Background: the long link between a robot's elbow and its wrist, with drive shafts inside. Datum: the elbow face, x = 0, on the shaft axis; x forward, mm.

- Elbow: pilot bore 170, 10 deep; twelve M12 on 250, first at 15°; 10 pin 125 to the left.
- Reducer at x = 1,106: pilot 164, 10 long, and behind it gears 156 across, back to x = 1,086; twelve M8 on 186, first at 15°; 6 pin 93 to the left.
- A 50 tube shaft runs in two 65 × 100 × 18 bearings, at x = -2 to 16 and 1,039 to 1,057. The front one locates it rearward; a wave spring needs 3 ahead of the rear one. Each has a 50 × 80 × 8 seal on its inner side.
- The front bearing's bore must be in line with the reducer's pilot.
- Load: 1,620 N acting 833 beyond the reducer face, wrist 490 N at 264 beyond; torque 2,500 N m.
- Lifting: two M10 eyebolts on top. Grease supply to the reducer.
- 1,500 a year.

Stiffness over more than a metre decides the section, so I choose a round tube, 140 mm outside with an 8 mm wall. About 100 mm from the elbow face the two loads bend it with 2,980 + 620 = 3,600 N m. Over 103,600 mm³ that is 35 MPa, low for ductile iron.

It is sand-cast lying, round one long core, which forms tube and bearing rooms together. Both ends flare: to a flange 290 mm across and 19 mm thick at the elbow, and to a 218 mm ring for the reducer.

The front bearing sits against a shoulder on its elbow side. Its bore and the reducer's pilot are finished in line, each 0.02 mm over size, so that the gear on the shaft stays centred. The rear bore leaves 3 mm for the spring.

Three flat pads on top carry pairs of M10 holes, so the eyebolts can be placed to suit the lift. A nipple on the right feeds the reducer through drilled ways.

The model, in CadQuery:

```python
"""Forearm. Here x counts from the elbow joint's axis: the elbow face, the brief's datum, is at x = 265."""

import math
import cadquery as cq

FOREARM = 1635
BLEND, LEAD_IN = 8, 0.8
FLOAT = 0.02
SLIP = 0.05
PITCH = {8: 1.25, 10: 1.5}
CLEAR = {12: 13.5}
DOWELS = {6: 16, 10: 24}  # ISO 2338, lengths by diameter


def level(z, x=0, y=0):
    """Plan view: spots are (x, y), the normal points up."""
    return cq.Plane((x, y, z), (1, 0, 0), (0, 0, 1))


def side(y, x=0, z=0):
    """Seen from the robot's right: spots are (x, z), the normal points to -y."""
    return cq.Plane((x, y, z), (1, 0, 0), (0, -1, 0))


def ahead(x, y=0, z=0):
    """Seen from the front: spots are (y, z), the normal points forward."""
    return cq.Plane((x, y, z), (0, 1, 0), (1, 0, 0))


def polar(r, angle):
    return r * math.cos(math.radians(angle)), r * math.sin(math.radians(angle))


def evenly(count):
    return [(k + 0.5) * 360 / count for k in range(count)]


def circle_of(d, angles):
    return [polar(d / 2, angle) for angle in angles]


def line_bore(d):
    """A bore for a ground pilot that centres a gear or a bearing: two of them, finished in one holding, keep their parts within 0.03 of one axis."""
    return d + FLOAT


CENTRE = [(0, 0)]


def dowel_hole(plane, spots, d, way):
    return plane, spots, d, way * (DOWELS[d] / 2 + 1), "ream"


def zero_mark(axis, height, r, angle):
    """A witness mark, drilled in the jig of the dowel holes: the two of a joint stand in line at its zero."""
    spot = axis.toWorldCoords((*polar(r + 2, angle), height))
    outward = axis.toWorldCoords(polar(1, angle)) - axis.origin
    return cq.Plane(spot, axis.zDir * -1, outward), CENTRE, 3, -4


WRIST_REDUCER = {"body_d": 164, "output": 48, "case_circle": 186, "case_screw": 8, "case_count": 12, "dowel": 6}


def case_spots(unit):
    return circle_of(unit["case_circle"], evenly(unit["case_count"]))


def case_dowel(unit):
    return [(unit["case_circle"] / 2, 0)]


ROOT = 265
ROOT_R = 145
ROOT_FACE = 284
ROOT_SEAT = 228
ROOT_PILOT = 170
ROOT_BOLTS = circle_of(250, evenly(12))
TUBE_R, TUBE_INSIDE, SHAFT_WAY = 70, 62, 58
J4_OUT = -216  # from the wrist centre
J4_SEAT = FOREARM + J4_OUT - WRIST_REDUCER["output"]
FOREARM_PADS, PAD_TOP, PAD_HOLE = (428, 592, 1128), 86, 21
SPRING_ROOM, SHAFT_SEAL = 3, (50, 80, 8)
REAR_BEARING = 263
FRONT_BEARING = 1304
ROOT_DOWEL = [(125, 0)]
REAR_SEAT = [(100 + FLOAT, REAR_BEARING + 18 + SPRING_ROOM), (SHAFT_SEAL[1], 296)]
FRONT_SEAT = [(line_bore(WRIST_REDUCER["body_d"]), J4_SEAT - 26), (100 + FLOAT, FRONT_BEARING), (SHAFT_SEAL[1], 1276)]
RING_R = 109


def outline(corners):
    """A polygon with round corners; a third number on a corner is its own radius."""
    points = [cq.Vector(corner[0], corner[1], 0) for corner in corners]
    sketch = cq.Sketch().face(cq.Wire.makePolygon(points, close=True))
    for x, y, *radius in corners:
        if radius:
            sketch = sketch.reset().vertices(cq.NearestToPointSelector((x, y, 0))).fillet(radius[0])
    return sketch.reset()


def spun(plane, profile):
    """A profile of (radius, height, corner radius) turned about a plane's normal."""
    return (
        cq.Workplane(cq.Plane(plane.origin, plane.xDir, plane.yDir * -1))
        .placeSketch(outline(profile))
        .revolve(360, (0, 0, 0), (0, 1, 0))
    )


def pad(x):
    """A cast pad on the tube, drawn out with draft."""
    return (
        cq.Workplane(level(50, x))
        .placeSketch(cq.Sketch().rect(36, 76).vertices().fillet(15).reset())
        .extrude(PAD_TOP - 50, taper=4)
    )


def boss(plane, d, height, edge=1.5):
    """A round cast pad; d is its size at the top."""
    return spun(plane, [(0, 0), (d / 2 + height / 10, 0), (d / 2, height, edge), (0, height)])


def bored(plane, mouth, steps):
    """The room of a stepped bore, (diameter, floor) from its mouth inward, each step with a lead-in."""
    way = math.copysign(1, steps[0][1] - mouth)
    profile, top = [(0, mouth)], mouth
    for d, floor in steps:
        profile += [(d / 2 + LEAD_IN, top), (d / 2, top + way * LEAD_IN), (d / 2, floor)]
        top = floor
    return spun(plane, [*profile, (0, top)])


def drilled(plane, spots, d, depth, kind="drill"):
    """The rooms of a row of holes; a tap drill goes three pitches past its thread."""
    r = d / 2
    profile = [(0, 0), (r, 0), (r, depth), (0, depth)]
    if kind == "tap":
        core, floor = r - PITCH[d] / 2, depth + math.copysign(3 * PITCH[d], depth)
        profile[3:] = [(core, depth), (core, floor), (0, floor)]
    hole = spun(cq.Plane.XY(), profile).val()
    return cq.Workplane(plane).pushPoints(spots).eachpoint(lambda spot: hole.moved(spot), True)


FOREARM_HOLES = {
    "root": (ahead(ROOT), ROOT_BOLTS, CLEAR[12], ROOT_FACE - ROOT + 5),
    "case": (ahead(J4_SEAT), case_spots(WRIST_REDUCER), WRIST_REDUCER["case_screw"], -15, "tap"),
    "root dowel": dowel_hole(ahead(ROOT), ROOT_DOWEL, 10, 1),
    "case dowel": dowel_hole(ahead(J4_SEAT), case_dowel(WRIST_REDUCER), WRIST_REDUCER["dowel"], -1),
    "zero mark": zero_mark(ahead(0), J4_SEAT - 7, RING_R, 30),
    "pads": (level(PAD_TOP), [(x, way * PAD_HOLE) for x in FOREARM_PADS for way in (-1, 1)], 10, -19, "tap"),
    "grease way": (side(-90), [(1314, 0)], 5, -23),
    "grease way, ahead": (ahead(FRONT_SEAT[0][1]), [(-70, 0)], 5, -33),
    "nipple": (side(-90), [(1314, 0)], 10, -12, "tap"),
}


def forearm_skin():
    pilot = (ROOT_PILOT - SLIP) / 2
    skin = spun(ahead(0), [(0, ROOT - 6), (pilot - LEAD_IN, ROOT - 6), (pilot, ROOT - 6 + LEAD_IN), (pilot, ROOT), (ROOT_R, ROOT), (ROOT_R, ROOT_FACE),
                           (ROOT_SEAT / 2, ROOT_FACE), (ROOT_SEAT / 2, ROOT_FACE + 3.5), (105, ROOT_FACE + 4.5, 14), (TUBE_R + 1, 335, 90),
                           (TUBE_R, 1285, 60), (98, 1340, 12), (RING_R, 1346, 4), (RING_R, J4_SEAT), (0, J4_SEAT)])
    for x in FOREARM_PADS:
        skin = skin.union(pad(x))
    # the feet of the pads, where they meet the tube
    skin = skin.edges(cq.selectors.BoxSelector((400, -45, 52), (1160, 45, 76), boundingbox=True)).fillet(BLEND)

    skin = skin.union(boss(side(-66, 1314), 26, 24))
    # the foot of the boss; its own edges are circles
    return (
        skin.edges(cq.selectors.BoxSelector((1290, -100, -25), (1338, -60, 25), boundingbox=True))
        .filter(lambda edge: edge.geomType() != "CIRCLE")
        .fillet(BLEND / 2)
    )


def forearm_room():
    return spun(ahead(0), [(0, ROOT - 70), (47, ROOT - 70), (47, 281), (37, 281), (37, 304), (SHAFT_WAY / 2, 304), (SHAFT_WAY / 2, 312), (58, 312, 8),
                           (TUBE_INSIDE, 350, 40), (TUBE_INSIDE, 1270, 14),
                           (40, 1260), (SHAFT_WAY / 2, 1260), (SHAFT_WAY / 2, 1268), (37, 1268), (37, 1307), (47, 1307), (47, 1348), (79, 1348), (79, J4_SEAT + 70),
                           (0, J4_SEAT + 70)])


part = (
    forearm_skin()
    .cut(forearm_room())
    .cut(bored(ahead(0), ROOT - 6, REAR_SEAT))
    .cut(bored(ahead(0), J4_SEAT, FRONT_SEAT))
)
for row in FOREARM_HOLES.values():
    part = part.cut(drilled(*row))

result = part
```
